This piece carries the fuel tank of a small aircraft, with the landing bag and the battery below it. It must come out downwards with the tank. Datum: midway between the two rear screws; x forward, y to the side, in mm.

- Four M4 screws hold it up against a floor, at (0, ±63) and (297, ±63).
- The tank and its fuel weigh 3.9 kg. It stands on pads at x 58 and 244, where it is 138 wide, and is held down there by two 25 × 1.2 straps with sewn eyes.
- Battery cradle below: M3 at x 193 and 265, y ±45. Bag strips below: M3 at x 38 and 148, y ±49.5. Together 1 kg.
- Worst load: 10.6 g downwards as the parachute opens.
- Keep clear: a blower up to x 12 within y ±44, and a fixed bridge from x 292 on within y ±32. Below the tray the blower's outlet reaches x 18, so the blower is taken out before the tray.
- Stay within x -12 to 303 and y ±72.
- Petrol vapour; 40 a year.

At 10.6 g the load is about 510 N, or 130 N a screw. I make the tray of 6 mm birch plywood with its face grain along x, cut by laser and varnished: 308 × 138 mm, as wide as the tank at its straps, so these run straight down its sides. Each strap's eye closes round a 10 mm bar of wood outside a 5 mm slot.

Both ends are notched 92 mm wide, which clears blower and bridge and leaves four ears for the screws. A 70 × 60 mm window lightens the middle. It lies behind the battery, which keeps a closed floor above it. Beside the window 78 mm of width remain, and 74 mm where two of the strips' inserts stand. The bending there is about 15.6 N m, and 15,600 / (74 × 36 / 6) = 35 MPa. Birch plywood of this thickness bears about 50 MPa along its face grain, but only about 30 across it, so a tray cut the other way of the sheet could break.

Cradle and strips are screwed into eight brass inserts, so they can come off often without wearing the wood.

The part in CadQuery (millimetres):

```python
"""Tank tray. Carries the tank above, and battery and landing bag (the cushion) below; four screws let it down.
x = 1254 here is x = 0 in the brief; z = 0 is the tray's underside."""

import cadquery as cq

CLEAR = {2: 2.4, 2.2: 2.5, 2.5: 2.9, 2.9: 3.2, 3: 3.4, 4: 4.5, 5: 5.5, 6: 6.6}  # clearance holes
INSERT_D = 4
FRAME_T = 6
TANK_X = (1269, 1541)
TANK_HALF = 71
TANK_WAIST = (2, 29, 6)
STRAP_X = (1312, 1498)
STRAP = (25, 1.2)
STRAP_BAR = 10
STRAP_SLOT = 5
TANK_TRAY_SCREWS = [(x, y) for x in (1254, 1551) for y in (-63, 63)]
TANK_TRAY_EAR = (5.5, 46)
CUSHION_X = 1347
STRIP_Y = 49.5
STRIP_SCREW_X = 55
BATTERY_X = 1483
BATTERY_SIZE = (112, 76, 38)
CRADLE_EAR = 7


def block(x, y, z, r):
    """A box between pairs of limits; r rounds its upright corners."""
    (x0, x1), (y0, y1), (z0, z1) = x, y, z
    return (
        cq.Workplane("XY", origin=(x0, y0, z0))
        .box(x1 - x0, y1 - y0, z1 - z0, centered=False)
        .edges("|Z")
        .fillet(r)
    )


def corners_of(x, y):
    return [(a, b) for a in x for b in y]


def both(v):
    return (-v, v)


def cradle_screws(size):
    return corners_of(both(size[0] / 2 - 20), both(size[1] / 2 + CRADLE_EAR))


(rear, _), *_, (front, _) = TANK_TRAY_SCREWS
(edge, inner), width, waist = TANK_TRAY_EAR, STRAP[0], TANK_HALF - TANK_WAIST[0]
screws = [(BATTERY_X + x, y) for x, y in cradle_screws(BATTERY_SIZE)]
screws += [(CUSHION_X + x, y) for x, y in corners_of(both(STRIP_SCREW_X), both(STRIP_Y))]

tray = block((rear - edge, front + edge), both(waist), (0, FRAME_T), r=5)
for x in ((rear - 20, TANK_X[0]), (TANK_X[1] + 2, front + 20)):  # it passes the blower and the fixed bridge
    tray = tray.cut(block(x, both(inner), (0, FRAME_T), r=5))
tray = tray.cut(block((CUSHION_X - 10, CUSHION_X + 60), both(30), (0, FRAME_T), r=12))  # it is shut over the battery

slots = (
    cq.Workplane("XY")
    .pushPoints(corners_of(STRAP_X, both(waist - STRAP_BAR - STRAP_SLOT / 2)))
    .slot2D(width + STRAP_SLOT, STRAP_SLOT)
    .extrude(FRAME_T)
)
screw_holes = cq.Workplane("XY").pushPoints(TANK_TRAY_SCREWS).circle(CLEAR[4] / 2).extrude(FRAME_T)
insert_holes = cq.Workplane("XY").pushPoints(screws).circle(INSERT_D / 2).extrude(FRAME_T)

result = tray.cut(slots).cut(screw_holes).cut(insert_holes)
```
